Operators run a spraying robot from a panel of controls in its cabinet door. The panel has to lie back from the door's face, because the machine is pushed past walls and stacked boards.

What it has to suit:

- Door: 2 mm steel with a cut-out of 190 × 210 mm; the part is fixed behind it for good.
- Nine controls with 22 mm barrels for 22.5 mm panel holes, held by nuts 27 mm across flats: seven push buttons 30 mm wide and 12 high, a rotary switch 40 wide and 22 high, and a stop button 46 wide and 35 high.
- Buttons must lie below the door's face. The stop button must stand out from it, to be hit with a palm.
- The door closes into a frame that leaves 110 mm sideways and 122 mm upward from the cut-out's middle.
- Gloved hands, wet paint; 150 a year.

I make the panel a pan behind the door, bent from 2 mm DC01 so that it welds to the door and takes the same paint.

Its depth is set by the controls. At 22 mm overall, the mounting face lies 22 mm behind the door's outer face. The push buttons then end 10 mm below that face, the rotary switch is level with it, and the stop button stands 13 mm proud. One depth thus protects the first and exposes the last.

Inside, the pan is 192 × 212 mm, 1 mm beyond the cut-out on each side, so the weld lies out of sight. Outside it reaches 98 mm sideways and 108 upward from the middle, within the frame.

The bent walls don't meet: each corner is left open by 2.8 mm, and wet paint would run through it to the wiring behind. So I have all four corners welded shut before the pan is painted. The slit is wider than the sheet is thick, so the weld is laid from behind, against a copper bar held in the corner.

The nine 22.5 mm holes stand three by three, 60 mm apart across and 66 upright. Beside the 46 mm stop button that leaves 22 mm to a push button, enough for a gloved finger.

The part in CadQuery (millimetres):

```python
"""Console. The origin lies behind the cut-out's middle, on the panel's back; y is up, z points out of the door, and the door's outer face lies at z = 24."""

import cadquery as cq

CAB_T = 2
CONSOLE_W = 190
CONSOLE_H = 210
CONSOLE_DEPTH = 22
BUTTON_PITCH, BUTTON_HOLE = (60, 66), 22.5  # IEC 60947-5-1 panel hole


def bent(across, along, depth, t, plane):
    """Sheet of thickness t with two walls bent up, to the inside radius t; across is taken inside."""
    x = across / 2
    return (
        cq.Workplane(plane)
        .moveTo(-x - t, depth)
        .lineTo(-x - t, 2 * t)
        .tangentArcPoint((-x + t, 0), relative=False)
        .lineTo(x - t, 0)
        .tangentArcPoint((x + t, 2 * t), relative=False)
        .lineTo(x + t, depth)
        .lineTo(x, depth)
        .lineTo(x, 2 * t)
        .tangentArcPoint((x - t, t), relative=False)
        .lineTo(-x + t, t)
        .tangentArcPoint((-x, 2 * t), relative=False)
        .lineTo(-x, depth)
        .close()
        .extrude(along / 2, both=True)
    )


def pan(length, width, depth, t):
    """A tray with its floor on z = 0 and four walls bent up; length and width are taken inside."""
    return bent(length, width - 2 * t, depth, t, "XZ").union(bent(width, length - 2 * t, depth, t, "YZ"))


def make_console():
    holes = cq.Workplane("XY").rarray(*BUTTON_PITCH, 3, 3).circle(BUTTON_HOLE / 2).extrude(CAB_T)
    return pan(CONSOLE_W + 2, CONSOLE_H + 2, CONSOLE_DEPTH, CAB_T).cut(holes)  # its four corners are welded shut; the welds are left undrawn


result = make_console()
```
